- Foot of a 92 g toy robot in its walker form. In the scorpion form both feet are stowed, one on the other, behind the body.
- 400,000 a year; the same piece serves left and right.
- Datum: midway between the body's two stowing pins, on the face that meets the body.
- Stowing pins: Ø3.4, 16.6 mm apart, 8.2 mm long. Both feet must hold on them together.
- Leg: its sole ends in a springy clip for a Ø3.8 bar. The clip is 7.2 mm wide along the bar and 5.8 mm across its jaws, and comes down from above.
- The body's back also has a Ø3.0 peg on which a foot can be put.
- A child may push with 60 N.

Stacking sets the height. At 5.0 mm a plate, the second one starts 5.0 mm along the pins and has 3.2 mm of them left, so the sockets' bosses are 3.2 mm high. Both plates then get nearly the same grip, on three ribs 0.05 mm tight.

For the leg's clip there is a window of 6.6 x 7.6 mm with a Ø3.8 bar across it, 3.0 mm above the flat face. Under a 60 N push the bar, built in at both ends, sees 60 x 7.6 / 8 = 57 N mm, or 11 MPa, which ABS takes well.

The sole is a 1.6 mm plate, 37.4 x 42.4 mm, forked into two prongs. A ridge stiffens the root of each prong and swells into the heel. It runs out 15.6 mm short of the tip; from there the prong is plain plate, and bears a child's push only with the floor under it. A central Ø3.0 hole takes the peg on the back.

The plate is moulded and parts at its flat face, except in the window: there the tool's halves meet at the bar's axis, 3.0 mm up, and each forms half of the bar. The sockets open to the flat face and the window both ways, so no slides are needed.

The model, in build123d:

```python
"""Foot plate."""

import math
from build123d import *

RIGHT, LEFT = 1, -1
SIDES = (RIGHT, LEFT)
DRAFT = 1.0
FINE_DRAFT = 0.6
LEAD = 0.3  # chamfer on pins and sockets
PLAY = 0.2  # running fits
PRESS = 0.05  # on the diameter, at the three ribs of a closed socket
SOCKET_GAP, SOCKET_SIDES, RIB_START = 0.05, 12, 0.8  # round the pin between the ribs; they reach their height this far in
CRUSH_LAND, WEAR_LAND = 0.1, 0.5  # a rib's crest: for a fit that is pressed once, and for one that turns or is refitted
SEAT_L = 3.0
DECK_PEG_D = 3.0
REAR_PIN_OUT = 8.3
REAR_PIN_D = 3.4
HEEL_ZONE_H = 3.6
SOLE_BAR_D = 3.8
SOLE_JAW_T = 1.0
FOOT_PLATE_HALF = [(18.7, 15.8, 0.6), (18.7, -26.6, 1.2), (15.4, -26.6, 1.2), (15.2, -5, 2), (12.4, -0.6, 1), (10.8, -3.2, 2), (6.6, -3.2), (6, -4.7, 1)]
FOOT_PLATE_T, FOOT_PLATE_H, FOOT_HEEL, FOOT_BOSS_H, DECK_HOLE_AT = 1.6, 5.0, 11.4, 3.2, (0, -1.2)
FOOT_SLOTS, FOOT_BOSS_HALF, FOOT_SPINE_HALF, FOOT_CREST = ((9.5, 6.6), (9.5, 10)), 7.2, 4.4, 16.6
FOOT_DECK, FOOT_SPINE_H, FOOT_RIB_START = [(4, -2.6), (10.4, -2.6, 1.6), (12, 0), (12, 11.8), (4, 11.8)], 3.9, 1.5
FOOT_BAR_AT, FOOT_BAR_H = 6.0, 3.0
FOOT_RIDGE = [(15.7, 7.8, 5), (FOOT_HEEL, 11.6, 5), (0, 13.4, 4), (-4, 15.4, 3.3), (-11, 15.6, 2.2)]  # level, inner edge, height
CUT = Mode.SUBTRACT


def slope(degrees):
    return math.tan(math.radians(degrees))


def polar(r, degrees, about=(0, 0)):
    return (about[0] + r * math.cos(math.radians(degrees)), about[1] + r * math.sin(math.radians(degrees)))


def bearing(a, b):
    return math.degrees(math.atan2(b[1] - a[1], b[0] - a[0]))


def rect(x0, x1, y0, y1, r=0):
    return [(x0, y0, r), (x1, y0, r), (x1, y1, r), (x0, y1, r)]


def strip(a, b, width, r=0):
    """The outline of a band from a to b."""
    turn = bearing(a, b)
    return [(*polar(width / 2, turn + off, end), r) for end, off in ((a, -90), (b, -90), (b, 90), (a, 90))]


def slot(a, b, width):
    turn = bearing(a, b)
    return strip(polar(-width / 2, turn, a), polar(width / 2, turn, b), width, width / 2)


def both_sides(half):
    """A half outline on +X, closed by its mirror image."""
    return half + [(-c[0], *c[1:]) for c in reversed(half)]


def outline(corners, z=0.0, inset=0.0, plane=Plane.XY):
    """The face within an outline with rounded corners, set in by inset, at height z over the plane."""
    points = [Vector(c[0], c[1], z) for c in corners]
    count = len(points)
    hand = math.copysign(1, sum(points[k - 1].cross(points[k]).Z for k in range(count)))
    ways = [(points[(k + 1) % count] - points[k]).normalized() for k in range(count)]
    inward = [Vector(-w.Y, w.X) * hand for w in ways]
    turns = [math.atan2(ways[k - 1].cross(ways[k]).Z, ways[k - 1].dot(ways[k])) * hand for k in range(count)]
    points = [p + (inward[k - 1] + inward[k]) * (inset / (1 + math.cos(turns[k]))) for k, p in enumerate(points)]
    radii = [max(c[2] - math.copysign(1, t) * inset, 0.15) if len(c) > 2 and c[2] else 0 for c, t in zip(corners, turns)]
    reach = [r * math.tan(abs(t) / 2) for r, t in zip(radii, turns)]
    for k in range(count):
        room, wanted = (points[k] - points[k - 1]).length, reach[k - 1] + reach[k]
        if wanted > room + 1e-6:
            reach[k - 1], reach[k] = (0.9 * room * v / wanted for v in (reach[k - 1], reach[k]))
    edges = []
    for k, p in enumerate(points):
        start, end = p - ways[k - 1] * reach[k], p + ways[k] * reach[k]
        if reach[k]:
            edges.append(Edge.make_tangent_arc(start, ways[k - 1], end))
        onward = points[(k + 1) % count] - ways[k] * reach[(k + 1) % count]
        if (onward - end).length > 1e-5:
            edges.append(Edge.make_line(end, onward))
    return plane * Face(Wire(edges))


def tiers(corners, levels, mode=Mode.ADD, plane=Plane.XY):
    """One outline taken through levels (z, inset): drafted walls and chamfers."""
    loft([outline(corners, z, inset, plane) for z, inset in levels], ruled=True, mode=mode)


def pad(corners, z0, z1, draft=DRAFT, mode=Mode.ADD, plane=Plane.XY, inset=0.0):
    """An extrusion that narrows from z0 to z1."""
    if draft:
        tiers(corners, [(z0, inset), (z1, inset + abs(z1 - z0) * slope(draft))], mode, plane)
    else:
        extrude(outline(corners, z0, inset, plane), amount=z1 - z0, dir=plane.z_dir, mode=mode)


def turned(at, profile, mode=Mode.ADD, plane=Plane.XY):
    """A revolve of the outline (r, z) about the plane's normal through at."""
    centre = plane.from_local_coords((at[0], at[1], 0))
    section = Plane(centre, x_dir=plane.x_dir, z_dir=-plane.y_dir)
    revolve(outline(profile, plane=section), Axis(centre, plane.z_dir), mode=mode)


def peg(at, d, z0, z1, draft=0.0, lead=0.0, mode=Mode.ADD, plane=Plane.XY):
    """A round post rooted at z0, d across at its end z1."""
    root = d / 2 + abs(z1 - z0) * slope(draft)
    end = [(d / 2, z1 - math.copysign(lead, z1 - z0)), (d / 2 - lead, z1)] if lead else [(d / 2, z1)]
    turned(at, [(0, z0), (root, z0), *end, (0, z1)], mode, plane)


def socket(at, d, z0, z1, lead=LEAD, draft=0.0):
    """A round hole from its chamfered mouth at z0 to z1; with draft, it tapers beyond a straight seat."""
    inward = math.copysign(1, z1 - z0)
    wall = [(d / 2, z0 + inward * SEAT_L), (d / 2 - (abs(z1 - z0) - SEAT_L) * slope(draft), z1)] if draft else [(d / 2, z1)]
    turned(at, [(0, z0), (d / 2 + lead, z0), (d / 2, z0 + inward * lead), *wall, (0, z1)], CUT)


def ribbed_socket(at, d, z0, z1, lead=LEAD, land=CRUSH_LAND, start=RIB_START, ribs=3, flat=None):
    """A socket that clears a pin of diameter d and grips it on thin ribs, which rise from its mouth. flat: where a flat on +X takes the first rib's place."""
    crest, inward = (d - PRESS) / 2, math.copysign(1, z1 - z0)
    sections = []
    for z in (z0, z1):
        with BuildSketch(Plane.XY.offset(z), mode=Mode.PRIVATE) as section:
            with Locations(at):
                RegularPolygon(d / 2 + SOCKET_GAP + abs(z1 - z) * slope(FINE_DRAFT), SOCKET_SIDES, major_radius=False, rotation=180 / SOCKET_SIDES)
                with PolarLocations(crest, ribs):
                    Polygon((0, -land / 2), (0.2, -land / 2 - 0.15), (0.2, land / 2 + 0.15), (0, land / 2), align=None, mode=CUT)
                if flat:
                    with Locations((flat, 0)):
                        Rectangle(d, 2 * d, align=(Align.MIN, Align.CENTER), mode=CUT)
        sections.append(section.sketch)
    loft(sections, ruled=True, mode=CUT)
    mouth = [(0, z0), (d / 2 + lead, z0), (d / 2 + 0.02, z0 + inward * lead), (crest - 0.01, z0 + inward * start), (0, z0 + inward * start)]
    turned(at, mouth, CUT)


FOOT_WINDOW_HALF = SOLE_BAR_D / 2 + SOLE_JAW_T + 2 * PLAY
FOOT_WINDOW = rect(-FOOT_WINDOW_HALF, FOOT_WINDOW_HALF, FOOT_BAR_AT - HEEL_ZONE_H - PLAY, FOOT_BAR_AT + HEEL_ZONE_H + PLAY)

edge, top = FOOT_PLATE_HALF[0][:2]
with BuildPart() as plate:
    pad(both_sides(FOOT_PLATE_HALF), 0, FOOT_PLATE_T)
    # a ridge along the root of each prong, which swells into the heel
    for way in SIDES:
        sections = []
        for y, inner, high in FOOT_RIDGE:
            corners = [(inner, 1), (edge - 0.1, 1), (edge - 0.3, 0.6 * high + 0.3), (FOOT_CREST, high), (inner + 0.2, min(2.4, 0.8 * high))]
            sections.append(outline([(way * x, z) for x, z in corners], -y, plane=Plane.XZ))
        loft(sections, ruled=True)
        tiers([(way * c[0], *c[1:]) for c in FOOT_DECK], [(1, 0), (FOOT_BOSS_H - 0.4, 0.05), (FOOT_BOSS_H, 0.45)])
        pad(slot(*((way * x, y) for x, y in FOOT_SLOTS), 1.3), 0, FOOT_PLATE_H, -FINE_DRAFT, CUT)
    tiers(rect(-FOOT_BOSS_HALF, FOOT_BOSS_HALF, FOOT_HEEL - 0.8, top - 0.1), [(1, 0), (3, 0.05), (FOOT_PLATE_H, 1.6)])
    tiers(rect(-FOOT_SPINE_HALF, FOOT_SPINE_HALF, -FOOT_SPINE_HALF, FOOT_HEEL + 1), [(1, 0), (2.6, 0.1), (FOOT_SPINE_H, 1.4)])
    # in the walker the leg's sole clip comes down through this window onto the bar
    tiers(FOOT_WINDOW, [(0, -0.05), (FOOT_BAR_H, 0), (FOOT_PLATE_H, -0.05)], CUT)
    peg((0, FOOT_BAR_H), SOLE_BAR_D, HEEL_ZONE_H + 1.4 - FOOT_BAR_AT, -FOOT_HEEL - 1, plane=Plane.XZ)
    pad([(top - 0.1, FOOT_PLATE_T), (top - 0.3, FOOT_PLATE_H), (top, FOOT_PLATE_H), (top, FOOT_PLATE_T)], -edge, edge, 0, CUT, Plane.YZ)
    socket(DECK_HOLE_AT, DECK_PEG_D, 0, FOOT_PLATE_H, draft=FINE_DRAFT)
    for way in SIDES:
        ribbed_socket((way * REAR_PIN_OUT, 0), REAR_PIN_D, 0, FOOT_BOSS_H, land=WEAR_LAND, start=FOOT_RIB_START)

result = plate.part
```
